- **Job:** link a crank pin to a sliding plate in a toy, stiffly in normal running, but giving way when a child holds a limb.
- **Datum:** the axis of a 7.6 mm post on the plate, and the plate's face.
- **Pin:** 6.5 mm in diameter, parallel to the post. It runs to and fro on a straight line through the post's axis, between 14 and 24 mm from it, and ends 8.1 mm above the face.
- **Lug:** on the same line, 29.4 to 31.6 mm from the post, 6.6 mm wide across the line and 8.9 mm high.
- **Holding force:** no give below 15 N across the line, with the pin 14.8 mm from the post.
- **Overload:** the pin may be forced round a 10 mm circle that touches the line 19 mm from the post, on either side. The force must stay under 30 N, and the spring must not take a set.
- **Room:** a 10 mm washer head closes the post 7.9 mm above the face.
- **Volume:** 200,000 a year.

A spring that holds firm and then yields needs preload against a stop. This torsion spring's two legs grip the lug and leave 6.6 mm between them for the pin. Whichever way the pin is forced, it lifts one leg while the lug holds the other. The legs cross, so spreading them winds the coil tighter.

About 0.24 N m of preload gives 240 / 14.8 = 16 N at the pin. The model shows the spring as fitted, its legs parallel; wound to that shape it would only touch the lug and hold nothing. It must be wound with the legs crossing 28 degrees past parallel, so that spreading them onto the lug gives 28 × 8.4 N mm per degree = 235 N mm. Spring steel wire of 1.6 mm, coiled to a mean diameter of 10 mm, fits over the post and stands 7.7 mm high, just under the washer head. At full overload the torque is about 480 N mm, and the wire sees 32 × 480 / (π × 1.6³) = 1,190 MPa, against a strength of about 2,000.

Each leg leaves the coil at 45 degrees and bends straight on a 3.2 mm radius. The outer leg slopes 12 degrees toward the plate, which keeps its line of contact at least 1.8 mm inside the pin's end.

The model, in FreeCAD:

```python
"""Slider spring as fitted, its legs held parallel by the lug; free, they cross 28 degrees past parallel. The coil is drawn as a plain ring on z = 0, the plate's face; the leg at +y lies next to the plate."""

import FreeCAD as App
import Part
from FreeCAD import Vector
from math import cos, radians, sin, tan

YOKE_WIRE = 1.6
YOKE_COIL = 10
YOKE_PITCH = 1.62
YOKE_LEG = 34
YOKE_SPAN = 8.2
YOKE_CROSS, YOKE_BEND = 45, 3.2  # each leg leaves the coil at this angle, and is bent back on this radius
YOKE_SLOPE = 12  # the outer leg runs back toward the slider at this angle, and so keeps off the crank pin's end
YOKE_TURNS = 3.5 + YOKE_CROSS / 180
YOKE_KNEE = (YOKE_COIL / sin(radians(YOKE_CROSS)) + YOKE_SPAN / tan(radians(YOKE_CROSS))) / 2
YOKE_H = YOKE_TURNS * YOKE_PITCH + YOKE_WIRE


def polar(r, angle):
    return r * cos(radians(angle)), r * sin(radians(angle))


def tube(outer, bore, length):
    return Part.makeCylinder(outer / 2, length).cut(Part.makeCylinder(bore / 2, length))


def bent_path(start, knee, end, radius):
    u = (start - knee).normalize()
    v = (end - knee).normalize()
    half = u.getAngle(v) / 2
    p = knee + u * (radius / tan(half))
    q = knee + v * (radius / tan(half))
    middle = knee + (u + v).normalize() * (radius / sin(half) - radius)
    return Part.Wire([
        Part.LineSegment(start, p).toShape(),
        Part.Arc(p, middle, q).toShape(),
        Part.LineSegment(q, end).toShape(),
    ])


leg = [(-YOKE_LEG, YOKE_SPAN / 2, YOKE_LEG - YOKE_KNEE), (-YOKE_KNEE, YOKE_SPAN / 2, 0), (*polar(YOKE_COIL / 2, 270 - YOKE_CROSS), 0)]
spring = tube(YOKE_COIL + YOKE_WIRE + 0.02, YOKE_COIL - YOKE_WIRE - 0.02, YOKE_H + 0.02).translated(Vector(0, 0, -0.01))
for s, z, slope in ((1, YOKE_WIRE / 2, 0), (-1, YOKE_H - YOKE_WIRE / 2, YOKE_SLOPE)):
    start, knee, end = [Vector(x, s * y, z - run * tan(radians(slope))) for x, y, run in leg]
    path = bent_path(start, knee, end, YOKE_BEND)
    profile = Part.Wire([Part.Circle(start, knee - start, YOKE_WIRE / 2).toShape()])
    spring = spring.fuse(path.makePipeShell([profile], True, False))

result = spring.removeSplitter()
Part.show(result)
```
